Cleaned air leaves a fume extractor through an upright slot in its rear frame. Design the hood that turns this air downward and keeps dropped objects out of the slot.

The datum is the frame's face, at the centre of six M4 screw points: two columns 114 mm apart, each with points at 0 and 120 mm up and down. The frame ends 7 mm above and below the end points. The slot is 48 x 214 mm, centred 21 mm toward the outer column. Under the inner column lies a hatch 1.5 mm thick, so the seat there is that much higher. The hatch begins 27 mm from the centre and ends 108 mm up and down; beyond that, only ears 14 mm wide run on under the column to the frame's ends. Other screw heads, less than 5 mm high, stand 14 and 33 mm from the centre toward the hatch.

Flow is about 420 m³/h. The pipe upstream has a bore of 4,190 mm², and the hood must not be narrower. It may stand out up to 100 mm. Indoor use; 600 a year.

A hood open only at the bottom meets both demands. It is one blank of 1.5 mm DC01, laser cut, folded six times and powder coated, which needs no press tool at 600 a year.

The box is 98 mm wide and stands 56 mm off the frame. Inside, that leaves 95 x 54.5 = 5,180 mm² for the air, more than the pipe's 4,190. The width also takes in the slot and the other screw heads. The side walls run down to the frame's lower edge, 20 mm below the slot.

Flanges 15 mm wide carry the screws. The inner one is folded 1.5 mm higher than the outer, so both lie flat, one on the hatch and one on the frame. A third flange closes the top edge. The holes are 5 mm for M4, because the folds between the two columns add scatter. The side walls run up beside the folded top and close its corners without a weld.

The part in CadQuery (millimetres):

```python
"""Outlet cover. A hood over the air slot that lets the air out downward. Two flanges lie on the frame, z = 0, and the inner one on the hatch."""

import math

import cadquery as cq

LIGHT = 1.5
CORNER_GAP = 0.2  # between the folded top and each side wall
LOOSE = {4: 5}  # clearance holes across a weld or a bend
FRAME_H = 254
FRAME_LAP = 15
FRAME_EDGE = 7
COVER_W, COVER_DEPTH, COVER_R = 98, 56, 8
COVER_TOP, COVER_HOLES = FRAME_H / 2 - FRAME_LAP, COVER_W + 2 * (FRAME_LAP - FRAME_EDGE)
ROW_Z = FRAME_H / 2 - FRAME_EDGE


def folded(path, t, radii=None):
    """The section of a bent sheet. The path runs along one face, with the metal on its left; radii are the inside ones."""
    face = [cq.Vector(*p) for p in path]
    normals = [cq.Vector(a.y - b.y, b.x - a.x).normalized() for a, b in zip(face, face[1:])]
    mitres = [normals[0], *((a + b) * (1 / (1 + a.dot(b))) for a, b in zip(normals, normals[1:])), normals[-1]]
    back = [p + m * t for p, m in zip(face, mitres)]
    outline = [(p.x, p.y) for p in [*face, *back[::-1], face[0]]]
    section = cq.Sketch().polygon(outline)
    for k, r in enumerate(radii or [t] * (len(path) - 2), 1):
        inner, outer = (back, face) if normals[k - 1].cross(normals[k]).z > 0 else (face, back)
        for corner, radius in ((inner[k], r), (outer[k], r + t)):
            section = section.reset().vertices(cq.selectors.NearestToPointSelector(corner.toTuple())).fillet(radius)
    return section.reset()


half, edge, foot = COVER_W / 2, COVER_W / 2 + FRAME_LAP, -FRAME_H / 2
bend, shoulder = 2 * LIGHT, COVER_TOP - COVER_R - 2 * LIGHT

cover = (
    cq.Workplane("XZ", origin=(0, foot, 0))
    .placeSketch(folded([(-edge, -LIGHT), (-half, -LIGHT), (-half, -COVER_DEPTH), (half, -COVER_DEPTH), (half, -2 * LIGHT), (edge, -2 * LIGHT)], LIGHT))
    .extrude(-FRAME_H)
)

# the side walls end with the top and close its corners
cheek_end = COVER_TOP - COVER_R + math.sqrt(COVER_R**2 - (COVER_R - bend) ** 2)
waste = (
    cq.Workplane("YZ")
    .moveTo(shoulder, -COVER_DEPTH)
    .lineTo(FRAME_H / 2, -COVER_DEPTH)
    .lineTo(FRAME_H / 2, 0)
    .lineTo(COVER_TOP, 0)
    .lineTo(COVER_TOP, COVER_R - COVER_DEPTH)
    .tangentArcPoint((cheek_end, bend - COVER_DEPTH), relative=False)
    .lineTo(shoulder, bend - COVER_DEPTH)
    .close()
    .extrude(half + LIGHT, both=True)
)
cover = cover.cut(waste)

# a neck between the bend reliefs
neck = (
    cq.Workplane("XY", origin=(0, shoulder + LIGHT / 2, -COVER_DEPTH))
    .rect(2 * (half - bend), LIGHT)
    .extrude(LIGHT)
)
top = (
    cq.Workplane("YZ")
    .placeSketch(folded([(shoulder + LIGHT, -COVER_DEPTH), (COVER_TOP, -COVER_DEPTH), (COVER_TOP, -LIGHT), (FRAME_H / 2, -LIGHT)], LIGHT, [COVER_R - LIGHT, LIGHT]))
    .extrude(half - LIGHT - CORNER_GAP, both=True)
)
cover = cover.union(neck).union(top)

cover = cover.edges("|Z and (<X or >X)").fillet(2)
screws = (
    cq.Workplane("XY", origin=(0, 0, -COVER_DEPTH))
    .rarray(COVER_HOLES, ROW_Z, 2, 3)
    .circle(LOOSE[4] / 2)
    .extrude(COVER_DEPTH + LIGHT)
)

result = cover.cut(screws)
```
